This shaft turns the drive drum of a wide belt conveyor at 70 rpm with 30 N m, and 60 N m at starting. From the drum's middle, its two end discs sit at ±374 mm and must never work loose on the shaft; sealed bearing units with a 20 mm bore and set screws fill 384 to 415 mm on each side, inside plates whose outer faces are at ±427 mm, and on one side a toothed pulley with a 20 mm keyed bore to DIN 6885 runs from 430 to 467 mm. At starting the toothed belt pulls 2.5 kN downwards at 442 mm and the conveyor belt 1.5 kN upwards on each disc; 60 shafts are needed a year.

One plain diameter of 20 mm would suit bearings and pulley, as the bearings' set screws hold them anywhere along the shaft. But the bending asks for more at the discs and in the bearings, so the shaft is 40 mm thick between the bearing units, 25 mm in them and 20 mm only in the pulley.

The bending is greatest at the disc beside the pulley, where both belts bend the shaft the same way. On a plain 20 mm shaft, the toothed belt's 94 N m and the conveyor belt's 44 N m would make 138,000 / 785 = 176 MPa, with 38 MPa of torsion. Together that is about 190 MPa. S355 would carry it at starting and welds well, which keeps the discs from slipping only as long as the welds last.

On 20 mm they wouldn't last. The bending reverses with every turn, and a fillet weld round a shaft stands about 40 MPa each way for 2 million turns, which is 480 hours at 70 rpm. Even half the starting pulls would make 88 MPa, and (40 / 88)³ of 480 hours is some 45 hours. On 40 mm, the belts' 98 and 54 N m at the moved discs make 152,000 / 6,283 = 24 MPa at starting, less than the 29 MPa or so each way that such a weld stands for good. On 25 mm, in the bearing units, it is at most 90 MPa. The 2 mm radii at the shoulders raise that about 1.8 times, to some 160 MPa, and turned S355 stands about 190 MPa each way. At the pulley's 20 mm it is only 2,500 x 15 / 785 = 48 MPa.

This is asked of the neighbours' designers: bearing units with a 25 mm bore instead of 20; plates drilled for them, with bolts 99 mm apart and a 31 mm hole for the shaft; and discs bored for 40 mm and 12 mm thick instead of 6, as they pass the bending on to the drum. These units reach in to about 381 mm, so the discs are to move from ±374 to ±365 mm. From their outer faces at 371 mm to the shoulders at 377 mm there are 6 mm for the outer weld, and the radii end 2 mm before the bearings. The life of these welds is to be tested.

The shaft is 894 mm long, from the outer face of one plate to the end of the pulley's hub. It is turned from bar with 1 mm chamfers at its ends and a 45° cone from 25 to 20 mm before the pulley, so that bearings and pulley slide on. A key seat 6 mm wide, 3.5 mm deep and 25 mm long is milled with its middle at 447 mm, inside the pulley.

The model, in CadQuery:

```python
"""Wide drum shaft."""

import cadquery as cq

KEY_WIDTH, KEY_DEPTH = 6, 3.5  # DIN 6885: width, depth in the shaft
KEY_LENGTH = 25
BED_T = 3
WIDE = 860
SHAFT_D, SHAFT_OVER = 20, 40
CORE_D, SEAT_D = 40, 25  # between the bearing units, where the discs are welded on, and in them
SHOULDER_IN, SHOULDER_R = 50, 2  # from the outer face of a plate; the radius spares the shaft a sharp notch
PULLEY_GAP = 3
KEY_OUT = PULLEY_GAP + 17

plate = WIDE / 2 - BED_T
end, seat, core, shoulder = SHAFT_D / 2, SEAT_D / 2, CORE_D / 2, plate - SHOULDER_IN

profile = [
    (0, -plate), (seat - 1, -plate), (seat, 1 - plate), (seat, -shoulder),
    (core, -shoulder), (core, shoulder), (seat, shoulder),
    (seat, plate - seat + end), (end, plate), (end, plate + SHAFT_OVER - 1),
    (end - 1, plate + SHAFT_OVER), (0, plate + SHAFT_OVER),
]
rounded = [(seat, -shoulder), (seat, shoulder), (end, plate)]

shaft = (
    cq.Workplane("XZ")
    .polyline(profile).close()
    .revolve(360, (0, 0), (0, 1))
    .edges("%CIRCLE")
    .filter(lambda e: (round(e.radius(), 3), round(e.Center().z, 3)) in rounded)
    .fillet(SHOULDER_R)
)

# The seat of a parallel key on the +x side of the shaft
keyseat = (
    cq.Workplane("YZ")
    .workplane(offset=end - KEY_DEPTH)
    .center(0, plate + KEY_OUT)
    .slot2D(KEY_LENGTH, KEY_WIDTH, 90)
    .extrude(end + KEY_DEPTH)
)

result = shaft.cut(keyseat)
```
